A drone's geared rotor needs a cover over its motor and shaft tower that lets the propeller's downwash cool the motor. Datum: rotor axis at boom height; y toward the motor, z up, mm.
- Carrier: flat top at z = 1.2, with 1.9 mm holes at (±6.8, -4), reached from below.
- Shaft tower on the axis: 8.6 across, 8.2 at its top, z = 19.5.
- Motor: 12 across at y = 13.4, top at z = 16. Its 14.3 collar rises to 5.8. Two ribs at x = ±4.4, 1.8 thick and 5.7 high, run from it to y = 24.8.
- Two 1 mm wires leave the motor at y = 20.3, z = 15, and run down.
- Room: 12 each side, 13 ahead, y up to 23.5; the propeller's hub turns above z = 20.2.
- No flight load; it must keep the 9.4 g motor from leaving its seat in a crash. The motor runs hot.
- 200,000 a year.

Heat decides the form. The cover is ABS, which softens near a hot motor, so it must not touch the can and must let air through.

It is a 1 mm shell in two joined parts. A drum, 21.2 mm across, surrounds the tower, which passes through an 8.5 mm hole in its roof. A narrower cage surrounds the motor, more than 0.6 mm clear at the sides. Its roof lies 0.3 mm above the can: no contact in use, but the motor can't climb out.

Four windows run up the cage and in over its roof, so wash from above falls straight onto the can. Four more vents open the drum's upper edge. All of them break out at the top, so a two-part mould forms them without slides.

A duct 7 mm wide at the back of the cage covers the wires, and a notch below it clears the carrier's ribs. Two bosses inside the drum take thread-forming screws from below. The can's temperature still has to be measured.

The part in build123d (millimetres):

```python
"""Motor hood. A vented drum round the tower, and an open cage whose roof keeps the motor in without touching it."""

import math
from functools import cache
from build123d import *

WALL, DRAFT, LIGHT_DRAFT = 1.0, 1.0, 0.6
PILOT_D = 1.35
BOSS_D = 3.8
LONG = 8
MODULE = 0.4
PINION_TEETH = 11
GEAR_TEETH = 56
CENTRES = MODULE * (PINION_TEETH + GEAR_TEETH) / 2
MOULD_PLAY = 0.2
DECK_T = 1.2
TOWER_D = 8.6
TOWER_TOP = 19.5
SOCKET_TOP = 5.8
NECK_RIB_X, RIB_T = 4.4, 1.8
SADDLE_START = 23.5
DRUM_R, DRUM_TOP, DRUM_ROUND = 10.6, 17.8, 3
CAGE_R, CAGE_TOP, SKIRT_R, SKIRT_TOP, DUCT_W, DUCT_END = 7.8, 17.3, 9.4, 7.5, 7, 22.8
VENT_ANGLES, VENT_W, VENT_R, VENT_Z = (-90 - 30, -90 + 30, 0, 180), 4.6, 7.8, 14.6
WINDOW_ANGLES, WINDOW_ARC, WINDOW_R = (-12, 38, 142, 192), 30, 3.8
HOOD_SCREW_R, HOOD_SCREW_ANGLES = 7.9, (-30, -150)
UP = (0, 0, 1)


def tan(degrees):
    return math.tan(math.radians(degrees))


def polar(radius, degrees):
    return radius * math.cos(math.radians(degrees)), radius * math.sin(math.radians(degrees))


def span(u0, u1, v0, v1):
    """The corners of a rectangle."""
    return [(u0, v0), (u1, v0), (u1, v1), (u0, v1)]


def draw(builder, amount, draft=DRAFT, mode=Mode.ADD):
    """Extrudes the last sketch with draft: it narrows as it leaves its plane, or widens if draft is negative."""
    for face, plane in zip(builder.pending_faces, builder.pending_face_planes):
        way = plane.z_dir * math.copysign(1, amount)
        solid = Solid.extrude(face, way * abs(amount))
        walls = [f for f in solid.faces() if abs(f.normal_at().dot(way)) < 0.5]
        add(solid.draft(walls, Plane(plane.origin, z_dir=way), draft), mode=mode)
    builder.pending_faces, builder.pending_face_planes = [], []


def pin(at, way, d, length, draft=0):
    """A round solid, d across at its root."""
    plane = Plane(at, z_dir=way)
    return Solid.make_cone(d / 2, d / 2 - length * tan(draft), length, plane) if draft else Solid.make_cylinder(d / 2, length, plane)


def boss(at, way, d, length, draft=LIGHT_DRAFT):
    add(pin(at, way, d, length, draft))


def bore(at, way, d, depth, draft=0):
    add(pin(at, way, d, depth, draft), mode=Mode.SUBTRACT)


def pilot(at, way, depth):
    """A drafted pilot hole for a thread-forming screw."""
    bore(at, way, PILOT_D + depth * tan(LIGHT_DRAFT), depth, LIGHT_DRAFT)


HOOD_SCREWS = [polar(HOOD_SCREW_R, angle) for angle in HOOD_SCREW_ANGLES]


@cache
def hood_cage(wall=0):
    """The cage round the motor, with the duct for its wires."""
    with BuildPart() as cage:
        with BuildSketch(Plane.XY.offset(DECK_T)):
            with Locations((0, CENTRES)):
                Circle(CAGE_R - wall)
        draw(cage, CAGE_TOP - DECK_T - wall, LIGHT_DRAFT)
        fillet(cage.edges().group_by(Axis.Z)[-1], 1.4 - wall)
        with BuildSketch(Plane.XY.offset(DECK_T)):
            with Locations((0, (CENTRES + DUCT_END) / 2)):
                RectangleRounded(DUCT_W - 2 * wall, DUCT_END - CENTRES - 2 * wall, 1.6 - wall)
        draw(cage, CAGE_TOP - DECK_T - wall - 0.5, LIGHT_DRAFT)
    return cage.part


@cache
def hood_body(wall=0):
    """The hood's outside, or with a wall its inside."""
    with BuildPart() as hood:
        with BuildSketch(Plane.XY.offset(DECK_T)):
            Circle(DRUM_R - wall)
        draw(hood, DRUM_TOP - DECK_T - wall)
        fillet(hood.edges().group_by(Axis.Z)[-1], DRUM_ROUND - wall)
        boss((0, CENTRES, DECK_T), UP, 2 * (SKIRT_R - wall) + 0.4, SKIRT_TOP - DECK_T - wall, 2 * DRAFT)
        add(hood_cage(wall))
    return hood.part


@cache
def hood_vents():
    with BuildPart() as vents:
        with BuildSketch(Plane.XY.offset(VENT_Z)):
            for angle in VENT_ANGLES:
                with Locations(Rot(0, 0, angle)):
                    Polygon(*span(VENT_R, DRUM_R + 1, -VENT_W / 2, VENT_W / 2))
        draw(vents, TOWER_TOP - VENT_Z, -3)
        boss((0, 0, DRUM_TOP - WALL), UP, TOWER_D - 0.1, 2 * WALL, 0)
    return vents.part


@cache
def hood_windows():
    """They run up the cage's sides and in over its roof, so that the rotor's wash reaches the can."""
    with BuildPart() as windows:
        with BuildSketch(Plane.XY.offset(SKIRT_TOP)):
            for angle in WINDOW_ANGLES:
                with Locations(Pos(0, CENTRES) * Rot(0, 0, angle)):
                    Polygon(*(polar(r, edge * WINDOW_ARC / 2) for r, edge in ((WINDOW_R, 1), (WINDOW_R, -1), (CAGE_R + 0.8, -1), (CAGE_R + 0.8, 1))))
        draw(windows, CAGE_TOP - SKIRT_TOP + 0.2, -LIGHT_DRAFT)
    return windows.part


@cache
def hood_notch():
    """Room for the carrier's ribs."""
    half = NECK_RIB_X + RIB_T / 2 + 2 * MOULD_PLAY
    with BuildPart() as notch:
        with BuildSketch(Plane.XY.offset(DECK_T)):
            Polygon(*span(-half, half, CENTRES + 2, SADDLE_START))
        draw(notch, SOCKET_TOP + MOULD_PLAY - DECK_T, 2 * DRAFT)
    return notch.part


room_top = DRUM_TOP - WALL
with BuildPart() as hood:
    add(hood_body())
    add(hood_body(WALL), mode=Mode.SUBTRACT)
    for x, y in HOOD_SCREWS:
        add(pin((x, y, DECK_T), UP, BOSS_D, room_top, -LIGHT_DRAFT) & hood_body(WALL / 2))
        pilot((x, y, DECK_T), UP, LONG)
    add(hood_vents(), mode=Mode.SUBTRACT)
    add([hood_windows(), hood_notch()], mode=Mode.SUBTRACT)

result = hood.part
```
